Two small cameras look out through the right side of a drone's canopy and together measure the distance to obstacles, so they must look exactly the same way, square to the line between them. The canopy is a 2 mm plastic wall with two 8.2 mm holes, 88 mm apart; it is curved, and its normals at the holes differ by a degree or two. Between the holes, 45 mm behind the front one, an upright rib stands about 3.5 mm in from the wall. Each camera has a barrel 8 mm in diameter and 7 mm long on a body 14 mm square and 5 mm deep, and its front should lie 0.5 mm under the canopy's outer surface. The part that holds both cameras to the inside of the wall sees vibration and damp air but carries only 2 g per camera. We need 150 a year.

Range is worked out from the angle between two views, so both cameras sit in one piece; two separate holders would each follow the wall's own slope. I print it in PA12 by powder sintering. Its feet then take the wall's curve without a tool, and 150 a year wouldn't pay for a mould.

The bar is 10 mm wide and 4 mm thick and lies 6.4 mm under the outer surface, so it passes the canopy's rib with a little under 1 mm to spare. At each end a round foot, 14 mm across, reaches out to the wall and is glued there. The barrel passes through an 8.4 mm bore. Behind it a 14.4 mm square seat keeps the body from turning far; its floor is 7.5 mm under the surface, which is the 0.5 mm setback plus the 7 mm barrel. Sintering holds only about 0.3 mm, so with a closer fit, 0.1 mm of play in the bore and 0.2 mm in the seat, a camera might not go in as printed. The 0.4 mm in both leaves at least 0.1 mm, without reamer or file. The cameras are glued in with their bodies pressed onto the seat floors and their barrels in the canopy's 8.2 mm holes, which centre them. In a seat printed 0.3 mm wide a body can still turn by 3° about its line of sight before the glue sets. Both bores and seats are square to the line between the cameras, so the curved feet take up the wall's slope and the views are nominally parallel. The print alone doesn't keep them so: a seat floor that is 0.1 mm out across the 14 mm body tips a view by 0.4°, and on an obstacle 5 m away the two views differ by only 1°. Each pair is therefore calibrated on a target once the cameras are glued into their seats and the bar to the wall, and the software takes off the remaining angle and turn. The pads round the seats are 18 mm square, which leaves 1.8 mm of wall.

The part in build123d (millimetres):

```python
"""Right stereo bar, where it sits in the drone: the nose points to -y, the right side to -x, and z rises from the ground."""

import functools
import math
from build123d import *

DOWN = (Align.CENTER, Align.CENTER, Align.MAX)
EYE_PLAY = 0.4  # of a camera in its bore and seat; sintering may take 0.3 of it, and glue fills the rest
WALL = 2
DRAFT = 1
BELLY = 275
NOSE_SEAM, TAIL_SEAM = -198, 181
SHELL_ROWS = ((NOSE_SEAM, 81, BELLY, 440, 30, 26), (-135, 93, BELLY, 450, 40, 28), (-72, 101, BELLY, 455, 46, 30), (-9, 105, BELLY, 458, 48, 32),
              (54, 109, BELLY, 458, 48, 32), (118, 111, BELLY, 456, 46, 32), (TAIL_SEAM, 108, BELLY, 451, 42, 32))
SEAM_Z, SEAM_RISE = 386, 3  # height at the nose, and degrees
GASKET_T = 1
SIDE_EYES_Y, SIDE_EYE_Z = (-75, 13), 414
STEREO_SET, STEREO_BAR = 6.4, (10, 4)  # the bar that joins the two cameras of a side: its depth under the skin, width and thickness
MOUTH = (0, 67.5, 298, 426, 18, 18)
EYE_D = 8
EYE_L = 7
EYE_BODY = 14
EYE_SET = 0.5


def outline(points, plane=Plane.XY):
    """A sketch through corners (x, y) or (x, y, radius)."""
    spots, corners = [Vector(*p[:2]) for p in points], []
    for k, point in enumerate(points):
        here = spots[k]
        back, on = (spots[k - 1] - here).normalized(), (spots[(k + 1) % len(spots)] - here).normalized()
        half, r = math.radians(back.get_angle(on)) / 2, point[2] if len(point) > 2 else 0
        corners.append((here + back * r / math.tan(half), here + (back + on).normalized() * r * (1 / math.sin(half) - 1), here + on * r / math.tan(half)) if r else (here,))
    with BuildSketch(plane) as sketch:
        with BuildLine():
            for before, corner in zip(corners[-1:] + corners, corners):
                if (corner[0] - before[-1]).length > 1e-6:
                    Line(before[-1], corner[0])
                if len(corner) == 3:
                    ThreePointArc(*corner)
        make_face()
    return sketch.sketch


def both_sides(half):
    """An outline from its +x half."""
    return [*half, *((-p[0], *p[1:]) for p in reversed(half))]


def seam_height(y):
    return SEAM_Z + (y - NOSE_SEAM) * math.tan(math.radians(SEAM_RISE))


def hoop(row, inset=0, shift=0):
    """One section of the fuselage, widest at the seam."""
    y, half, low, high, r_top, r_low = row
    waist = seam_height(y) + GASKET_T / 2
    corner = lambda z, r: (half - inset - abs(z - waist) * math.tan(math.radians(DRAFT)), z, r - inset)
    sides = [(half - inset, low + inset, r_low - inset), (half - inset, high - inset, r_top - inset)] if row == MOUTH else [corner(low + inset, r_low), (half - inset, waist), corner(high - inset, r_top)]
    return outline(both_sides(sides), Plane.XZ.offset(-y - shift))


@functools.cache
def skin(rows, inset=0, front=0, back=0):
    """The body through these sections, or the room that far inside it; front and back move its two ends along y."""
    with BuildPart() as body:
        loft([hoop(row, inset, front if row == rows[0] else back if row == rows[-1] else 0) for row in rows])
    return body.part


def room(inset=WALL):
    return skin(SHELL_ROWS, inset, -1, 1)


@functools.cache
def flank(side, y, z):
    """The place on the fuselage's side at y and z, with z pointing out of it."""
    point, normal = max(skin(SHELL_ROWS).solid().find_intersection_points(Axis((0, y, z), (side, 0, 0))), key=lambda hit: side * hit[0].X)
    return Plane(point, x_dir=Vector(0, 0, 1) - normal * normal.Z, z_dir=normal).location


def side_eyes(side):
    """The two cameras of one side look the same way, square to the line between them."""
    first, second = (Plane(flank(side, y, SIDE_EYE_Z)) for y in SIDE_EYES_Y)
    along, out = (second.origin - first.origin).normalized(), first.z_dir + second.z_dir
    return [Plane(spot.origin, x_dir=along, z_dir=out - along * out.dot(along)).location for spot in (first, second)]


side = -1

places, (width, thick) = side_eyes(side), STEREO_BAR
base, seat = (places[1].position - places[0].position).length, EYE_SET + EYE_L
with BuildPart() as bar:  # two feet that fit the wall, and a square seat for each camera
    with Locations(*places):
        Cylinder(EYE_BODY / 2, STEREO_SET, align=DOWN)
    add(room(), mode=Mode.INTERSECT)
    with BuildSketch(Plane(places[0]).offset(-STEREO_SET)):
        Rectangle(base, width, align=(Align.MIN, Align.CENTER))
        with Locations((0, 0), (base, 0)):
            RectangleRounded(EYE_BODY + 2 * WALL, EYE_BODY + 2 * WALL, WALL)
    extrude(amount=-thick)
    with Locations(*places):
        Hole((EYE_D + EYE_PLAY) / 2, seat)
        with Locations((0, 0, -seat)):
            Box(EYE_BODY + EYE_PLAY, EYE_BODY + EYE_PLAY, thick, align=DOWN, mode=Mode.SUBTRACT)

result = bar.part
```
